A robot hand stands on a table by means of a column between two cheeks, which clamp a tilting block above it. Heights count from the top of the base plate. The tilt pivot is at 198.5 mm; the block on it is 14 mm thick and has a flat sole, 20 mm wide and 12.9 mm below the pivot. The column has to space the cheeks to the block's thickness and stop the tilt at 20° each way. Each cheek brings two M5 screws, at 20 and 80 mm, which enter 9 mm deep and sit 4 mm off the centre line, to opposite sides for the two cheeks. Two more M5 screws come up through the base plate and enter 7.5 mm deep, midway between the cheeks and 10 mm apart, one on each side of the centre line. The hand can push sideways with 57 N at 290 mm. Ten columns a year.

A plain bar of 6061 meets all of this, milled to 14 × 20 × 183 mm.

- The 14 mm matches the tilting block, so the cheeks stand parallel when they clamp it.
- The length makes the stop. At 20° the sole's corner hangs 12.9 × cos 20° + 10 × sin 20° = 15.5 mm below the pivot, and the top face lies just there.
- The four M5 cross threads go right through. Screws from the two sides would meet in the middle, since 9 + 9 mm is more than 14. With their lines 8 mm apart they pass each other.
- Two M5 threads, 10 mm deep, in the lower end take the base plate's screws.

A push of 57 N at 290 mm makes 15.4 N m at the lower cross threads. They leave 10 of the 20 mm there, a section modulus of 327 mm³ across the thin side, so the column alone would see 47 MPa.

The model, in CadQuery:

```python
"""Post. Y is up and X runs from cheek to cheek. The base plate's top is at Y = -290, the column's middle at Z = -34."""

import cadquery as cq

HEIGHT = 300  # the origin over the table, on which the base plate lies
THREAD_D = 5
THREAD_PITCH = 0.8
BRACKET_W = 14
PIVOT_Y = -91.5
PIVOT_Z = -34
HEAD_D = 31
POST_W = 20
BASE_T = 10
BASE_TOP = BASE_T - HEIGHT
POST_TOP = PIVOT_Y - HEAD_D / 2
CHEEK_SCREWS = (BASE_TOP + 20, BASE_TOP + 80)
POST_SCREWS = (PIVOT_Z - 5, PIVOT_Z + 5)
END_TAP_DEPTH = 10

SIDES = (-1, 1)

POST_SIDE_TAPS = [(y, PIVOT_Z + s * 4) for y in CHEEK_SCREWS for s in SIDES]
POST_END_TAPS = [(0, z) for z in POST_SCREWS]

post = (
    cq.Workplane("XY", origin=(0, (BASE_TOP + POST_TOP) / 2, PIVOT_Z))
    .box(BRACKET_W, POST_TOP - BASE_TOP, POST_W)
    .copyWorkplane(cq.Workplane("YZ", origin=(BRACKET_W / 2, 0, 0)))
    .pushPoints(POST_SIDE_TAPS)
    .hole(THREAD_D)
    .copyWorkplane(cq.Workplane("XZ", origin=(0, BASE_TOP, 0)))
    .pushPoints(POST_END_TAPS)
    .hole(THREAD_D, END_TAP_DEPTH)
    .copyWorkplane(cq.Workplane("XZ", origin=(0, BASE_TOP, 0)))
    .pushPoints(POST_END_TAPS)
    .hole(THREAD_D - THREAD_PITCH, END_TAP_DEPTH + 2 * THREAD_PITCH)
)

result = post
```
